Two of these arms stand in the foot of a scissor car jack, so 200,000 are needed a year. Measured from its 12 mm foot pin, each arm has its elbow at 235 mm, where a stepped pivot passes through it, 28 mm thick on one side and 17 mm on the other. A 39 mm wide upper arm folds down into it from above. At the foot the walls stand 56.2 mm apart, and a 6 mm toothed plate, with its own hole for the pin, has to fit on each outer face of the arm and is welded there; the arm repeats the plates' teeth (three teeth, ten to the circle, pitch radius 20 mm) and meshes with an identical arm turned end for end, 40 mm away. It swings from 4 to 60 degrees under 14.3 kN of compression. A 34 mm bearing lies on the level screw axis, 13 to 25 mm outward of the elbow, and must stay clear; rain and road dirt get in.

The neighbours leave one width: 39 mm for the upper arm, 0.3 mm play a side and two 2 mm walls make 43.6 mm. With the plates that is 55.6 mm, which runs in the foot with 0.3 mm a side.

A channel open upward, pressed from 2 mm S355 in a progressive die, takes the compression and lets the upper arm in. The hardest-worked hole is the small one at the elbow: 7.2 kN / (17 x 2 mm) = 212 MPa, against a yield of 355. At the foot pin the welded plates bear too: 7.2 kN / (12 x 8 mm) = 75 MPa. Holes are 0.3 mm larger than their pivots.

The free edges are turned out by 50 degrees as stiffening lips, which stop short of ear and teeth. The web ends 20 mm before the elbow; carried on to it, it would strike the bearing at 60 degrees. A 156 x 20 mm slot drains the channel and saves about 50 g. Teeth on the two walls are half a pitch apart, so that the turned arm's teeth fall into the gaps.

CAD program (CadQuery, mm):

```python
"""Lower arm."""

from math import acos, asin, cos, degrees, hypot, pi, radians, sin, sqrt, tan
import cadquery as cq

ARM_L = 235
PIN_X = 20  # half the distance between two pins, and the pitch radius of the teeth
SIDE_PLAY, HOLE_PLAY = 0.3, 0.3
PIN_D = 12
SHEET, BEND_R = 2, 3
BEND_OUT = BEND_R + SHEET
UPPER_WIDTH = 39
WIDTH = UPPER_WIDTH + 2 * (SIDE_PLAY + SHEET)
PIN_DEPTH, ELBOW_DEPTH = 23, 17.5
PIN_EDGE, ELBOW_EDGE, EDGE_SHORT = 9, 15, 19
EAR_R = 20.5
WEB_START, WEB_SHORT = 4, 20
WEB_HOLE_X = 33
BARREL_SIDE = -1
EDGE_START, HUB_ANGLE = 15, 55  # where the straight edge begins, and where the wall leaves the hub
WEB_HOLE_D = 10
SLOT_X, SLOT_L, SLOT_W = 124, 156, 20  # lightens and drains the lower arm
LIP_ANGLE, LIP_L = 50, 4  # the lower arm's lip ends short of ear and teeth, so its wall stands higher at the pin
TEETH, SECTOR_TEETH, FIRST_TOOTH = 10, 3, -9  # stub teeth of module 4
PRESSURE_ANGLE, BACKLASH, TIP_R, ROOT_R, TIP_FILLET, ROOT_FILLET = 25, 0.3, 23, 16.3, 1, 1.5  # backlash of each sector
BARREL_D = 28
JOURNAL_D = 17


def polar(r, angle):
    return cq.Vector(r * cos(radians(angle)), r * sin(radians(angle)))


# The elbow's centre on a wall whose pin lies at the origin and whose web runs along x.
rise = ELBOW_DEPTH - PIN_DEPTH
elbow = cq.Vector(sqrt(ARM_L**2 - rise**2), rise)
slant = degrees(asin(rise / ARM_L))  # the angle between the web and the line from pin to elbow
base = BEND_OUT - PIN_DEPTH

# The ends of a wall's straight free edge.
start = cq.Vector(EDGE_START, PIN_EDGE)
end = elbow + cq.Vector(-EDGE_SHORT, ELBOW_EDGE)


def tooth():
    """An involute tooth that points along +x."""
    pitch_roll = radians(PRESSURE_ANGLE)
    base_r = PIN_X * cos(pitch_roll)

    def flank(r):
        roll = acos(base_r / r)
        half = pi / (2 * TEETH) - BACKLASH / (2 * PIN_X) + tan(pitch_roll) - pitch_roll - tan(roll) + roll
        return polar(r, degrees(half))

    root, middle, tip = flank(base_r), flank(PIN_X), flank(TIP_R)
    return (
        cq.Workplane("XY")
        .moveTo(0, -root.y)
        .lineTo(root.x, -root.y)
        .threePointArc((middle.x, -middle.y), (tip.x, -tip.y))
        .lineTo(tip.x, tip.y)
        .threePointArc((middle.x, middle.y), (root.x, root.y))
        .lineTo(0, root.y)
        .close()
        .extrude(SHEET)
        .edges("|Z")
        .edges(">X")
        .fillet(TIP_FILLET)
    )


def hub(angle):
    """A hub with its teeth, of which the middle one points along the angle."""
    pitch = 360 / TEETH
    body = cq.Workplane("XY").circle(ROOT_R).extrude(SHEET)
    for i in range(SECTOR_TEETH):
        turn = (i - (SECTOR_TEETH - 1) / 2) * pitch
        body = body.union(tooth().rotate((0, 0, 0), (0, 0, 1), turn))

    def at_root(edge):
        c = edge.Center()
        return abs(hypot(c.x, c.y) - ROOT_R) < 0.01 and c.x > 0

    body = body.edges("|Z").filter(at_root).fillet(ROOT_FILLET)
    return body.rotate((0, 0, 0), (0, 0, 1), angle)


def teeth_angle(side):
    """Where a wall's middle tooth points. The teeth of the two walls lie half a pitch apart, so that like arms mesh."""
    return 180 + slant - FIRST_TOOTH - (SECTOR_TEETH - 1 + (side > 0)) * 180 / TEETH


def wall(side):
    """One side wall."""
    reach = end - elbow
    reach_angle = degrees(acos(reach.x / reach.Length))
    ear_top = elbow + polar(EAR_R, reach_angle - degrees(acos(EAR_R / reach.Length)))
    ear_bottom_x = elbow.x - sqrt(EAR_R**2 - (elbow.y - base) ** 2)
    hub_end = polar(ROOT_R, HUB_ANGLE)
    elbow_d = BARREL_D if side == BARREL_SIDE else JOURNAL_D
    return (
        cq.Workplane("XY")
        .moveTo(0, base)
        .lineTo(ear_bottom_x, base)
        .threePointArc((elbow.x + EAR_R, elbow.y), (ear_top.x, ear_top.y))
        .lineTo(end.x, end.y)
        .lineTo(start.x, start.y)
        .lineTo(hub_end.x, hub_end.y)
        .lineTo(0, 0)
        .close()
        .extrude(SHEET)
        .union(hub(teeth_angle(side)))
        .moveTo(elbow.x, elbow.y)
        .circle((elbow_d + HOLE_PLAY) / 2)
        .moveTo(0, 0)
        .circle((PIN_D + HOLE_PLAY) / 2)
        .cutBlind(SHEET)
        .rotate((0, 0, 0), (1, 0, 0), 90)
        .translate((0, side * (WIDTH - SHEET) / 2 + SHEET / 2, 0))
    )


def web():
    """The web with its two bends, open toward +z."""
    half = WIDTH / 2
    flat = half - BEND_OUT
    outer, inner = BEND_OUT * sqrt(0.5), BEND_R * sqrt(0.5)
    return (
        cq.Workplane("YZ", origin=(WEB_START, 0, 0))
        .moveTo(-half, base)
        .threePointArc((-flat - outer, base - outer), (-flat, base - BEND_OUT))
        .lineTo(flat, base - BEND_OUT)
        .threePointArc((flat + outer, base - outer), (half, base))
        .lineTo(half - SHEET, base)
        .threePointArc((flat + inner, base - inner), (flat, base - BEND_R))
        .lineTo(-flat, base - BEND_R)
        .threePointArc((-flat - inner, base - inner), (-half + SHEET, base))
        .close()
        .extrude(elbow.x - WEB_SHORT - WEB_START)
    )


def lip():
    """The lip along the free edge of the wall on the +y side."""
    along = cq.Vector(end.x - start.x, 0, end.y - start.y)
    plane = cq.Plane(origin=(start.x, (WIDTH - SHEET) / 2, start.y), xDir=(0, 1, 0), normal=along.toTuple())
    centre = cq.Vector(BEND_R + SHEET / 2, 0)
    outer_mid = centre + polar(BEND_OUT, 180 - LIP_ANGLE / 2)
    outer_end = centre + polar(BEND_OUT, 180 - LIP_ANGLE)
    inner_mid = centre + polar(BEND_R, 180 - LIP_ANGLE / 2)
    inner_end = centre + polar(BEND_R, 180 - LIP_ANGLE)
    straight = polar(LIP_L, 90 - LIP_ANGLE)
    return (
        cq.Workplane(plane)
        .moveTo(-SHEET / 2, 0)
        .threePointArc((outer_mid.x, outer_mid.y), (outer_end.x, outer_end.y))
        .line(straight.x, straight.y)
        .lineTo(inner_end.x + straight.x, inner_end.y + straight.y)
        .lineTo(inner_end.x, inner_end.y)
        .threePointArc((inner_mid.x, inner_mid.y), (SHEET / 2, 0))
        .close()
        .extrude(along.Length)
    )


web_hole = cq.Workplane("XY", origin=(WEB_HOLE_X, 0, -PIN_DEPTH)).circle(WEB_HOLE_D / 2).extrude(SHEET)
slot = cq.Workplane("XY", origin=(SLOT_X, 0, -PIN_DEPTH)).slot2D(SLOT_L, SLOT_W).extrude(SHEET)

arm = web().cut(web_hole).cut(slot)
for side in (-1, 1):
    arm = arm.union(wall(side))
arm = arm.union(lip()).union(lip().mirror("XZ"))

result = arm
```
